- Two of these hold the blower of a robot vacuum and keep its hum out of the chassis: 300,000 a year.
- Datum: the blower's axis and the shoulder at the end of its body.
- Inside: a round plastic neck, 30 mm across and at least 7 mm long.
- Outside: a rib 2.4 mm thick with a U-shaped notch 39.6 mm wide. From above, another rib presses down to 19.7 mm over the axis.
- Along the axis, one ring is held between the shoulder and a fixed post, 8.0 mm away where the ring meets it. The other carries a foam air seal on its outer face, from 27 to 38.6 mm across.
- Load: 150 g of blower at 26,000 rpm, and shocks when the packed robot is dropped.
- Warm, dusty air for the product's life.

Vibration at 26,000 rpm, or 433 Hz, should meet only rubber on its way to the chassis. EPDM stays elastic in warm air, and a plain ring can be pressed in a simple two-part mould.

- The bore is 29.2 mm, so the ring is stretched by 0.8 mm over the neck and stays there during assembly.
- The outside is 40 mm as moulded and grows to about 40.6 on the neck. The 39.6 mm notch squeezes it by some 0.5 mm a side, so the blower cannot rattle.
- That leaves a cushion 4.8 mm thick between the blower's neck and the notch.
- It is 8 mm long and just fills the room between shoulder and post, with no squeeze of its own. The foam seal at the blower's other end pushes it against the post.
- The end face is flat from the neck out to about 38 mm, and carries most of the foam seal's width.
- Outer edges are rounded by 1 mm and slip into the notch. Both ends are alike, so the ring cannot be fitted the wrong way round.

The part in build123d (millimetres):

```python
"""Fan ring."""

from build123d import *

FAN_NECK = 30
FAN_RING_D = 40
FAN_RING_L = 8


def poly(*corners, r=0):
    """A polygon; a corner (x, y, radius) is rounded, and r rounds the others."""
    with BuildSketch() as sketch:
        points = [c[:2] for c in corners]
        area = sum(a[0] * b[1] - a[1] * b[0] for a, b in zip(points, points[1:] + points[:1]))
        Polygon(*(points if area > 0 else points[::-1]), align=None)
        for x, y, *own in corners:
            if radius := (own[0] if own else r):
                fillet(sketch.vertices().sort_by_distance((x, y, 0))[0], radius)
    return sketch.sketch


def turned(*profile, at=(0, 0)):
    """The profile (r, z) revolved about an upright axis."""
    with BuildPart() as part:
        revolve(Plane.XZ * poly(*profile), Axis.Z)
    return part.part.moved(Pos(*at))


with BuildPart() as ring:
    add(turned((FAN_NECK / 2 - 0.4, 0), (FAN_RING_D / 2, 0, 1), (FAN_RING_D / 2, FAN_RING_L, 1), (FAN_NECK / 2 - 0.4, FAN_RING_L)))

result = ring.part
```
